Twenty a year are needed of the cover over the middle of a robotic hand's palm, where steel conduits fan out to the fingers. Objects of up to 4 kg rest on it. Positions are along (u) and across (v) the palm's fold axis; heights are from the frame's rim, on which the cover sits.
- Outer face 7 mm above the rim, flush with its neighbours.
- Seams with neighbouring covers: along u = 28.6 up to v = 26.2, then to (24.4, 29.2); along u = 70.7 beyond v = 17.6; and from (70.7, 17.6) to (61.3, 4.2).
- The frame has 2.2 mm holes from the back of the hand at (36, 30) and (62, 30), whose M2 screws end 3.2 above the rim. One M3 thread at (70.7, 17.6) serves the corners of three covers.
- No other screw heads in this cover's face.
- Conduits and leads rise up to 3.6 above the rim.
- The thumb-side edge, at v = 32.5, must not cut what is held.
- On the other side lie the hinge barrels of the palm's fold, up to u = 61. Their radius is 11 mm and their axis is at v = 0, 4 mm below the rim. One of them turns, and the cover must clear it.

Since its face must stay free of other screw heads, this cover is pulled down from behind. Two blind M2 threads, 4 mm deep, stand in bosses along the thumb-side wall. Their tap drill ends 5.2 above the rim and leaves 1.8 mm of metal, so nothing shows outside. The third hold is part of a counterbore at the corner, under the shared M3 head.

I mill it from 7075: outer face first, then the room beneath, then the two threads. The room goes up to 5.2, which clears the highest conduits by 1.6 and leaves a roof of 1.8 mm under the palm's load. The outer thumb-side edge has a 1.5 mm round. Toward the hinge the cover ends in an eave at v = 9.8, whose underside is 3 mm above the rim; it clears the barrels by 1.0 mm. The eave's outer edge and the short edge that runs on from it along u = 61.3 stand open above them, where held objects rest and a sharp edge would cut in, so both have a 0.5 mm round.

No end mill can cut a sharp upright inner corner. Besides those in the room's walls with radii of 1.6 and 2 mm, the cover has seven inner corners: two where each boss meets the wall, two at the hinge's end, at (61.3, 9.8) and, beneath the eave, at (61.4, 11.3), and one in the roof, where the seam turns at (28.6, 26.2). The one at the seam has a radius of 0.5 mm, which leaves 0.27 mm to the neighbour's corner, and each of the others 1.5 mm. The bosses widen toward the wall to make room for theirs. Beneath the eave the cut runs 0.1 mm past the short edge above it, so that the two radii there needn't meet; both stay at least 0.28 mm from the barrel's end.

Each seam edge is set back 0.15 mm, so neighbouring covers have a 0.3 mm gap and don't fight over position.

The part in CadQuery (millimetres):

```python
"""Centre plate, in the whole palm's coordinates: the frame's rim is at z = 15, and u and v start from FOLD_ORIGIN."""

import math
import cadquery as cq

FINGER_PITCH = 22
FOLD_ORIGIN, FOLD_HEADING = (20.7, -33), 35
SCREW = {2: (2.2, 4.1, 2, 0.4), 3: (3.4, 6, 3, 0.5)}  # clearance hole, counterbore, head height, pitch
PALM_T, SPLIT_Z, SKIN = 22, 15, 1.8  # thickness, joint between frame and plates, floor and roof
EDGE_R, SEAM, BOSS_ROOM_R = 1.5, 0.3, 2.6
EAVE_EDGE_R, CORNER_R, SEAM_CORNER_R = 0.5, 1.5, 0.5  # the round along the eave, and the cutters' radii in upright inner corners
ROOM_W = 13.8
BAND_V, WALL_V, EAVE_V = 32.5, 11.3, 9.8
FOLD_GAP = 0.3
CLAMP_U = (17.5, 23.7)
RING_BARREL_U = (34, 61)
RING_WINDOW_U = (42.7, 55)
FOLD_SLOT_U = 28.8
FOLD_CORD_HEADING = -28
FOLD_CORD_L = 3.2
CENTRE_SCREW = (68.5, 22)
BACK_SCREWS_UV = [(36, 30), (62, 30)]  # hold the centre plate
FAR = 150


def polar(r, angle):
    return r * math.cos(math.radians(angle)), r * math.sin(math.radians(angle))


def fold(u, v, radius=0):
    """A corner given along (u) and across (v) the palm's hinge."""
    (ux, uy), (vx, vy) = polar(u, FOLD_HEADING), polar(v, FOLD_HEADING + 90)
    return FOLD_ORIGIN[0] + ux + vx, FOLD_ORIGIN[1] + uy + vy, radius


def fold_at_y(y, u=None, v=None, radius=0):
    """Where a line of constant u or v crosses y."""
    cos, sin = polar(1, FOLD_HEADING)
    rise = y - FOLD_ORIGIN[1]
    return fold(u, (rise - u * sin) / cos, radius) if v is None else fold((rise - v * cos) / sin, v, radius)


def outline(points, z):
    """A closed wire at height z through corners (x, y) or (x, y, radius), the first of them sharp."""
    corners = [cq.Vector(p[0], p[1]) for p in points]
    path = cq.Workplane("XY", origin=(0, 0, z)).moveTo(corners[0].x, corners[0].y)
    for k in range(1, len(points)):
        corner = corners[k]
        radius = points[k][2] if len(points[k]) > 2 else 0
        if not radius:
            path = path.lineTo(corner.x, corner.y)
            continue
        back = (corners[k - 1] - corner).normalized()
        on = (corners[(k + 1) % len(corners)] - corner).normalized()
        half = back.getAngle(on) / 2
        start = corner + back * (radius / math.tan(half))
        middle = corner + (back + on).normalized() * (radius / math.sin(half) - radius)
        stop = corner + on * (radius / math.tan(half))
        path = path.lineTo(start.x, start.y).threePointArc((middle.x, middle.y), (stop.x, stop.y))
    return path.close()


ROOF_Z = PALM_T - SKIN
BACK_SCREWS = [fold(*uv)[:2] for uv in BACK_SCREWS_UV]
# x along the lined holes of the fold's tendons, which end at its origin
FOLD_CORD = cq.Location(fold(FOLD_SLOT_U, WALL_V), (0, 0, 1), FOLD_CORD_HEADING)

CENTRE_SEAM_U = 70.9
HEEL_SEAM_U = 28.6
HEEL_TOP_Y = 4.9
BEYOND_U = CENTRE_SEAM_U + 4.3  # past the seam, where the neighbouring plates go on


def palm_room():
    """Where the conduits fan out, between the screw bosses"""
    wall, rib_x = WALL_V + 1.7, CENTRE_SCREW[0] - 4
    foot = BAND_V - SKIN
    back_bosses = [fold(u + aside, v, radius) for u, screw_v in BACK_SCREWS_UV for aside, v, radius in (
        (-3.2, foot, CORNER_R), (-2, screw_v - BOSS_ROOM_R, 2), (2, screw_v - BOSS_ROOM_R, 2), (3.2, foot, CORNER_R))]  # they widen toward the wall, so that a cutter gets round their feet
    rib_y = (1.5 * FINGER_PITCH - ROOM_W / 2, 0.5 * FINGER_PITCH + ROOM_W / 2)
    cord_end = [(FOLD_CORD * cq.Location((-FOLD_CORD_L, y, 0))).toTuple()[0][:2] for y in (1.7, -1.7)]
    return outline([
        (27.5, -4.1), fold(30, foot, 2), *back_bosses, fold(BEYOND_U, foot),
        (74.4, rib_y[0]), (rib_x, rib_y[0], 4), (rib_x, rib_y[1], 4), (74.4, rib_y[1]),
        (74.4, 9.8), (68.5, 9.8, 2), fold(64.5, wall, 1.5),
        fold(RING_WINDOW_U[1], wall), fold(RING_WINDOW_U[1], EAVE_V - 1), fold(RING_WINDOW_U[0], EAVE_V - 1), fold(RING_WINDOW_U[0], wall, 1.6),
        fold(FOLD_SLOT_U + 2.7, wall, 1.6), *cord_end], SPLIT_Z).extrude(ROOF_Z - SPLIT_Z)


def palm_top():
    """The palm's top around the centre plate, with its rounded edges and the room beneath."""
    far = RING_BARREL_U[1] + FOLD_GAP
    top = outline([
        (24, 4.6), fold_at_y(9, v=BAND_V), fold(BEYOND_U, BAND_V), fold(BEYOND_U, 0),
        fold(far, 0), fold(far, EAVE_V, CORNER_R), fold(CLAMP_U[1], EAVE_V)], SPLIT_Z).extrude(PALM_T - SPLIT_Z)
    top = top.edges(cq.selectors.NearestToPointSelector((*fold(50, BAND_V)[:2], PALM_T))).fillet(EDGE_R)
    # the round runs on through the eave's corner
    top = top.edges(cq.selectors.NearestToPointSelector((*fold(42, EAVE_V)[:2], PALM_T))).fillet(EAVE_EDGE_R)
    under_eave = outline([
        fold(CLAMP_U[1], 0), fold(far + 0.1, 0), fold(far + 0.1, WALL_V, CORNER_R), fold(CLAMP_U[1], WALL_V)],
        SPLIT_Z).extrude(18 - SPLIT_Z)  # runs a little past the edge above it
    return top.cut(palm_room()).cut(under_eave)


def make_centre_plate():
    # half a seam inside the corners
    seam_turn = fold_at_y(HEEL_TOP_Y, u=HEEL_SEAM_U)
    inside = (
        outline([CENTRE_SCREW, fold(CENTRE_SEAM_U, FAR), (0, 40), (0, HEEL_TOP_Y), seam_turn, fold(HEEL_SEAM_U, 0), (CENTRE_SCREW[0], 0)], 0)
        .offset2D(-SEAM / 2, "intersection")
        .extrude(FAR)
        .edges("|Z")
        .edges(cq.selectors.NearestToPointSelector((*seam_turn[:2], FAR / 2)))
        .fillet(SEAM_CORNER_R)
    )
    lid = palm_top().intersect(inside)

    clearance, head_d, head_h, _ = SCREW[3]
    lid = (
        lid.faces(">Z")
        .workplane(origin=(*CENTRE_SCREW, PALM_T))
        .cboreHole(clearance, head_d, head_h + 0.1)
    )

    # blind threads, with the tap drill three pitches deeper
    pitch = SCREW[2][3]
    holes = cq.Workplane("XY", origin=(0, 0, SPLIT_Z)).pushPoints(BACK_SCREWS)
    threads = holes.circle(2 / 2).extrude(4)
    drills = (
        cq.Workplane("XY", origin=(0, 0, SPLIT_Z))
        .pushPoints(BACK_SCREWS)
        .circle((2 - pitch) / 2)
        .extrude(4 + 3 * pitch)
    )
    return lid.cut(threads).cut(drills)


result = make_centre_plate()
```
